On the back of a robot's base, a connector panel has an opening of 96 x 44 mm for extra cables. Design the plate that covers it and holds two M25 cable glands side by side. They leave the works blanked off, and a user may later want other entries, so the plate must come off from outside.

Taking the opening's centre as datum, the panel has four M3 threads on 106 x 54. Neighbouring screws and a socket leave 70 mm free to each side, 36 above and 45 below. Each gland is 32 across flats outside, and its lock nut behind is 30 across flats. Both nuts must pass through the opening with the plate. The only load is a tug on a cable. Indoors, dry; sixty a year.

Making the entries a separate plate means that a user with other plugs replaces one small flat piece. It is laser-cut from 3 mm stainless steel, which stays flat when a gland is tightened and needs no paint.

At 118 x 66 mm it laps the opening by 11 mm all round. That leaves room for the four 3.4 mm screw holes on 106 x 54, whose centres lie 5 mm outside the opening and 6 mm inside the plate's edge. The corners are rounded to 3 mm.

The gland holes are 25.5 mm, 21 mm either side of the middle. A lock nut is 34.6 mm over its corners, so the pair spans 76.6 mm and passes the 96 mm opening with its height to spare. Outside, the glands' corners stay 5 mm apart.

CAD program (CadQuery, mm):

```python
"""Gland plate."""

import cadquery as cq

CLEARANCE = {3: 3.4, 4: 4.5, 5: 5.5, 6: 6.6, 8: 9}
PANEL_T = 3
GLAND_PLATE = (118, 66)
GLAND_PLATE_HOLES = (106, 54)
GLAND_X = 21

result = (
    cq.Workplane("XY")
    .rect(*GLAND_PLATE)
    .extrude(PANEL_T)
    .edges("|Z")
    .fillet(3)
    .faces(">Z")
    .workplane(origin=(0, 0, PANEL_T))
    .pushPoints([(-GLAND_X, 0), (GLAND_X, 0)])
    .hole(25.5)
    .faces(">Z")
    .workplane(origin=(0, 0, PANEL_T))
    .rect(*GLAND_PLATE_HOLES, forConstruction=True)
    .vertices()
    .hole(CLEARANCE[3])
)
```
